In a robot's forearm, two short cross shafts each carry a mitre gear in oil and a belt pulley in a dry space, and each needs a removable bearing holder, 1,000 a year. From the forearm's outer face, the holder enters a 50 mm bore, 11 mm deep into open oil space, with four M4 threads on a 62 mm circle, which run through into the oil too; two 10 x 26 x 8 bearings must lie from 17 to 1 mm inward, and a 15 x 24 x 5 shaft seal from 0 to 5 mm outward. The gear's 24 mm hub ends 21 mm inward, and the pulley starts 5.5 mm outward. Gear and belt each pull with up to about 100 N, at up to 6,000 rpm.

Gear mesh depends on the bearings running true to the 50 mm bore. So spigot, bearing seat and grooves are turned in one chucking, from 6061 bar. The loads are small, and aluminium expands with the forearm around it.

The spigot is 49.98 mm and reaches 20 mm inward, 1 mm short of the gear's hub. Both bearings go in from that end, against a lip of 22 mm bore, and a circlip in a 27.2 mm groove holds them. The lip is only 1 mm thick, since the seal sits directly behind it.

A flange of 72 mm, 5 mm thick, houses the seal and leaves 0.5 mm to the pulley. Four 4.5 mm holes take the screws. An O-ring groove, 4 mm inside the forearm's face, stops oil from creeping round the spigot. The screws go in with threadlocker, which seals their threads against the oil.

CAD program (CadQuery, mm):

```python
"""Bearing cartridge. Z runs outward from the spigot's inner end; the forearm's outer face lies at z = 20."""

import cadquery as cq

LEAD_IN = 0.5
CORD_GROOVE = (1.6, 2.7)
CLEARANCE = {3: 3.4, 4: 4.5, 5: 5.5, 6: 6.6, 8: 9, 10: 11, 16: 18}
SIDE_Y = 51
SWING_BEARING = (50, 65, 7)
MITRE_BACK = 34
B6000 = (10, 26, 8)
CROSS_SEAL = (15, 24, 5)
CARTRIDGE_Y, CARTRIDGE_D, CARTRIDGE_BOLTS = (31, 56), 72, (62, 4, 4, 45)
CARTRIDGE_RING_Y = SIDE_Y - 4


def spun(*corners):
    """A body of revolution about Z, from corners (r, height)."""
    return cq.Workplane("XZ").polyline(corners).close().revolve(360, (0, 0, 0), (0, 1, 0))


def cord_groove(d, z):
    """The groove for an O-ring in a spigot."""
    depth, width = CORD_GROOVE
    return (
        cq.Workplane("XY")
        .workplane(offset=z - width / 2)
        .circle((d + 1) / 2)
        .circle(d / 2 - depth)
        .extrude(width)
    )


y = CARTRIDGE_Y[0]
height, seat, flange = CARTRIDGE_Y[1] - y, MITRE_BACK - y, SIDE_Y - y
spigot_d = SWING_BEARING[0] - 0.02
spigot_r, flange_r = spigot_d / 2, CARTRIDGE_D / 2

body = spun(
    (0, 0),
    (spigot_r - LEAD_IN, 0),
    (spigot_r, LEAD_IN),
    (spigot_r, flange),
    (flange_r - LEAD_IN, flange),
    (flange_r, flange + LEAD_IN),
    (flange_r, height - LEAD_IN),
    (flange_r - LEAD_IN, height),
    (0, height),
)

# bearing seat, lip and seal seat
bearing_r, lip_r, seal_r = B6000[1] / 2, 22 / 2, CROSS_SEAL[1] / 2
lip_start, lip_end = seat + 2 * B6000[2], height - CROSS_SEAL[2]
lip_edge = (lip_end - lip_start) / 4
bore = spun(
    (0, 0),
    (bearing_r + LEAD_IN, 0),
    (bearing_r, LEAD_IN),
    (bearing_r, lip_start),
    (lip_r + lip_edge, lip_start),
    (lip_r, lip_start + lip_edge),
    (lip_r, lip_end - lip_edge),
    (lip_r + lip_edge, lip_end),
    (seal_r, lip_end),
    (seal_r, height - LEAD_IN),
    (seal_r + LEAD_IN, height),
    (0, height),
)

# groove DIN 472
circlip_groove = cq.Workplane("XY").workplane(offset=seat - 1.3).circle(27.2 / 2).extrude(1.3)

bolt_circle, bolt_count, bolt_m, bolt_start = CARTRIDGE_BOLTS
cartridge = (
    body.cut(bore)
    .cut(circlip_groove)
    .cut(cord_groove(spigot_d, CARTRIDGE_RING_Y - y))
    .faces(">Z")
    .workplane(origin=(0, 0, height))
    .polarArray(bolt_circle / 2, bolt_start, 360, bolt_count)
    .hole(CLEARANCE[bolt_m], CARTRIDGE_Y[1] - SIDE_Y)
)

result = cartridge
```
